When a small spring-applied brake closes, its friction disc is pressed against this fixed plate with 38 N, by a lining ring 18.4 to 25.4 mm across, and the plate takes half of the 0.25 N m. It rests on three spacers, 3.6 mm in diameter, 3.15 mm long and evenly spaced on a 29.6 mm circle, through which M2 cap screws with 3.8 mm heads pull it down. A 14 mm neck turns in its centre, a square 17.3 mm over its corners turns 0.15 mm deep in its front, and the posts around it leave a free circle of 35.1 mm. Because the brake's air gap is only 0.15 mm, the plate must be flat and hardly bend; the space is dry, at −20 to 80 °C, and the yearly need is 1,500.

A flat ring with three holes is laser work, in DC01 sheet. Cut sheet isn't flat enough for a 0.15 mm gap, so both faces are ground, then nickel-plated against rust.

Stiffness sets the thickness. Between two screws the plate spans 25.6 mm and carries a third of the force, 12.7 N. Taken as a simple beam 7.8 mm wide and 1 mm thick, it bends by 0.02 mm at 31 MPa. That adds little to the gap, so 1 mm is enough.

The bore is 18.4 mm like the lining's, which supports the whole friction face and stays 0.5 mm from the turning square. The outside is 34 mm: it covers the screw heads, which reach 33.4 mm, and clears the posts by 0.55 mm. The holes are 2.2 mm for M2.

The part in FreeCAD (millimetres):

```python
"""Brake end plate."""

import FreeCAD as App
import Part
from FreeCAD import Vector
from math import cos, radians, sin

M2 = 2
CLEAR = {M2: 2.2}


def ring_of(circle, count, first=0):
    """(x, y) of evenly spaced places on a circle."""
    turns = [radians(first + 360 * k / count) for k in range(count)]
    return [(circle / 2 * cos(t), circle / 2 * sin(t)) for t in turns]


BRAKE_D = 34
BRAKE_CIRCLE, BRAKE_TURN = 29.6, 60
BRAKE_SCREWS = ring_of(BRAKE_CIRCLE, 3, BRAKE_TURN)
END_PLATE_T = 1
END_PLATE_BORE = 18.4

plate = Part.makeCylinder(BRAKE_D / 2, END_PLATE_T)
plate = plate.cut(Part.makeCylinder(END_PLATE_BORE / 2, END_PLATE_T))
for x, y in BRAKE_SCREWS:
    plate = plate.cut(Part.makeCylinder(CLEAR[M2] / 2, END_PLATE_T, Vector(x, y, 0)))

result = plate
Part.show(result)
```
